Two roller halves turn side by side on one fixed axle under a pool robot, often in opposite directions. Something must keep them apart, and keep the outer one off the plate that holds the axle. The same part should serve both places, so each of the two axles takes two.

The axle is 11.98 mm across. Measured along it from the robot's centre, a cross pin stops the rollers at -195.5 and the plate at +198.24. The plate hangs on the axle by a keyhole, whose round end is 12.5 mm across and lies 8 mm below the axle's centre. Each roller measures 193.5 mm over the outer faces of its two ball bearings. At the middle of the robot the roller's plastic end is flush with its bearing. The bearings' inner rings stand still and measure 17.1 mm outside.

Leave about 1.5 mm of end play in all. The sideways push is 80 N at most, when one end of the robot is dragged sideways. It all runs in pool water with some grit. 4,000 a year.

Between pin and plate there are 393.74 mm, and the two rollers take 387. That leaves 6.74 mm for two spacers and the play. At 2.6 mm each, 1.54 mm of play remains.

The spacer may touch only the standing inner rings. Its outside is therefore 16.5 mm, inside their 17.1, and it never rubs on a turning roller. The bore is 12.2 mm, which slips over the axle by hand even with some grit about.

Allowing for the rings' chamfers, about 89 mm² bears on a ring, so 80 N gives 0.9 MPa. On the plate the keyhole leaves about 70 mm², which makes it 1.1 MPa. Acetal carries that easily, doesn't corrode and hardly swells in water, so the play stays. It is turned, drilled and parted from rod. A plain ring has no right way round, so it can't be fitted wrongly.

CAD program (CadQuery, mm):

```python
"""Axle spacer. The axle runs along z; z = 0 is the spacer's own end face, not the robot's centre."""

import cadquery as cq

AXLE_D = 12
SPACER_D, SPACER_L = 16.5, 2.6  # leaves the rollers 1.54 of end play in all

bore = AXLE_D + 0.2
outside = SPACER_D
length = SPACER_L

result = cq.Workplane("XY").circle(outside / 2).circle(bore / 2).extrude(length)
```
